Design one blade of a two-blade folding propeller that turns anticlockwise, seen from above. The propeller is 533 mm across, with 254 mm of pitch. The blade swings on a 7 mm post, 19 mm from the shaft. The post offers 5.6 mm of height, which also holds two 0.5 mm washers. A hub block has its flat face 9 mm inboard of the post's axis and must stop the fold at 90° each way. At 4,500 rpm each blade lifts 22 N, and its own pull falls on the post. It flies in rain and dust and gets knocked in the field. Each aircraft has four of this hand, which makes 80,000 a year.

Pull, not lift, governs the root. Moulded in PA6-GF30 the blade weighs about 29 g, centred some 117 mm from the shaft: 0.0034 kg m x (471 rad/s)² is about 750 N.

The eye is 18 mm wide and 4.5 thick around a 7.3 mm hole. Its net section of 48 mm² sees 16 MPa on average, which leaves room for the peak at the hole's edge. The eye's straight sides lie 9 mm from the pivot, so they land on the hub block at 90°. A 0.6 mm flat on its back sinks the gate's mark clear of the block.

From the eye the width in plan grows to 46 mm, 92 mm from the pivot, and narrows to 9 at the tip. The twist follows the pitch: atan(254 / (2π x 111)) is 20° at the widest point, and the tip has 9°. Sections are flat-bottomed and thin from 4.3 to 1.2 mm, which keeps weight inboard. Most of the trailing edge is 1 mm thick, so the mould fills.

The model, in CadQuery:

```python
"""CCW blade."""

import math
import cadquery as cq

PROP_R, PIVOT_X, POST_D = 266.5, 19, 7
GATE_FLAT = 0.6  # on the back of each blade's eye: it sinks the gate's vestige
EYE_R = 9
EYE_T = 4.5
BLADE_ROWS = [(13, 17.6, 4.3, 4.2, 0), (26, 21, 4.3, 3, 7), (42, 33, 4.3, 1.5, 18), (64, 44, 4.2, 1, 23), (92, 46, 3.8, 1, 20), (130, 41, 3.2, 1, 15),
              (170, 33, 2.6, 1, 12), (210, 25, 2, 1, 10), (235, 17, 1.6, 1, 9), (PROP_R - PIVOT_X, 9, 1.2, 1, 9)]  # from the pivot: width, thickness, edge, angle


def at_x(x):
    """Sketch plane (y, z), facing +x."""
    return cq.Workplane("YZ", origin=(x, 0, 0))


def slope(angle):
    return math.tan(math.radians(angle))


def aerofoil(x, width, thickness, edge, angle):
    """A flat-bottomed section; the leading edge is toward +y."""
    def spot(chord, lift):
        y = width * (0.5 - chord)
        return y, y * slope(angle) + lift

    return (
        at_x(x)
        .spline([spot(chord, edge / 2 + (thickness - edge) * rise) for chord, rise in ((0, 0), (0.12, 0.68), (0.32, 1), (0.65, 0.7), (1, 0))])
        .lineTo(*spot(1, -edge / 2))
        .lineTo(*spot(0, -edge / 2))
        .close()
        .val()
    )


def make_ccw_blade():
    """Blades are paired by their moment; each propeller, and the motor's bell that carries it, is balanced to G6.3."""
    blade = cq.Workplane(obj=cq.Solid.makeLoft([aerofoil(*row) for row in BLADE_ROWS]))
    eye = (
        cq.Workplane("XY")
        .cylinder(EYE_T, EYE_R)
        .union(cq.Workplane("XY").box(BLADE_ROWS[0][0], 2 * EYE_R, EYE_T, centered=(False, True, True)))
        .cut(cq.Workplane("XY").box(2 * GATE_FLAT, 2 * EYE_R, 2 * EYE_T).translate((-EYE_R, 0, 0)))
        .faces(">Z")
        .workplane(origin=(0, 0, 0))
        .hole(POST_D + 2 * 0.15)
    )
    return blade.union(eye)


result = make_ccw_blade()
```
